- One of two side plates that carry a drone's retracting leg; this one is on the side away from the servo.
- Datum: the leg's pivot; y outward, z up. The plate's inner face lies on the end of a mounting block.
- Leg pivot: 5 mm shoulder screw at (0, 0).
- Crank: turns on a stud at (45, 5), whose 7 mm spigot enters the plate and whose 13 mm collar rests on the inner face.
- Return spring: anchored on a 5 mm shoulder screw at (36, 28), with a 1 mm washer under its head.
- All shoulder screws suit a plate whose outer face is 4 mm from the inner one.
- Mounting block: M3 threads at (6, 37.5) and (53, 37.5).
- The aircraft's belly is at z = 46.
- Standing load on this plate: 240 N up and outward at the crank, 220 N down and inward at the leg pivot.
- Keep it light. Outdoors; 4,000 a year.

All five holes lie in one plane, so this is a flat plate. Laser cutting gives the outline without a press tool, which suits 4,000 a year. The accurate holes are reamed afterwards.

At 4 mm thickness the leg pivot bears with 220 / (5.1 x 4) = 11 MPa and the crank's spigot with 240 / (7 x 4) = 9 MPa. 6061-T6 has ample reserve, so weight can come off elsewhere. The outline runs down to the two loaded pivots as separate legs, with the metal between them left out.

Two recesses, 1 mm deep, are milled in both faces and leave a 2 mm web inside a full-thickness border. They stop short of the leg pivot and the crank's spigot. The spring's anchor does pass through the thin web, and its 1 mm washer fills the outer recess, so the screw's head still sits level with the outer face.

The part in CadQuery (millimetres):

```python
"""Idler cheek. Its x and y are the brief's y and z, but counted from the aircraft's middle at ground level: the leg's pivot is at (94, 460)."""

import cadquery as cq

CLEAR3 = 3.4
PIVOT_HOLE = 5.1
LEG_Y = 94
LEG_Z = 460
CRANK_AT = (139, 465)
CHEEK_T = 4
CHEEK_SCREWS = [(100, 497.5), (147, 497.5)]
RECESS = 1
ANCHOR_AT = (130, 488)
STUD_SPIGOT = 7


def outline(points, radius):
    return cq.Sketch().polygon([*points, points[0]]).vertices().fillet(radius)


def cheek_outline(foot):
    return outline([(88, 502), (158, 502), *foot, (101, 452), (87, 452)], 3.5)


def cheek_recesses():
    return [outline([(108, 494), (155, 494), (155, 483), (151, 473), (124, 473)], 3.5), outline([(90, 492), (104, 492), (97.5, 467), (90, 467)], 3.2)]


cheek = (
    cq.Workplane("XY")
    .placeSketch(cheek_outline([(158, 483), (146, 456), (132, 456), (114, 482), (105, 482)]))
    .extrude(CHEEK_T)
)

for level in (0, CHEEK_T - RECESS):
    for recess in cheek_recesses():
        cheek = cheek.cut(cq.Workplane("XY", origin=(0, 0, level)).placeSketch(recess).extrude(RECESS))

cheek = (
    cheek
    .pushPoints(CHEEK_SCREWS).circle(CLEAR3 / 2).cutBlind(CHEEK_T)
    .pushPoints([(LEG_Y, LEG_Z), ANCHOR_AT]).circle(PIVOT_HOLE / 2).cutBlind(CHEEK_T)
    .pushPoints([CRANK_AT]).circle(STUD_SPIGOT / 2).cutBlind(CHEEK_T)
)

result = cheek
```
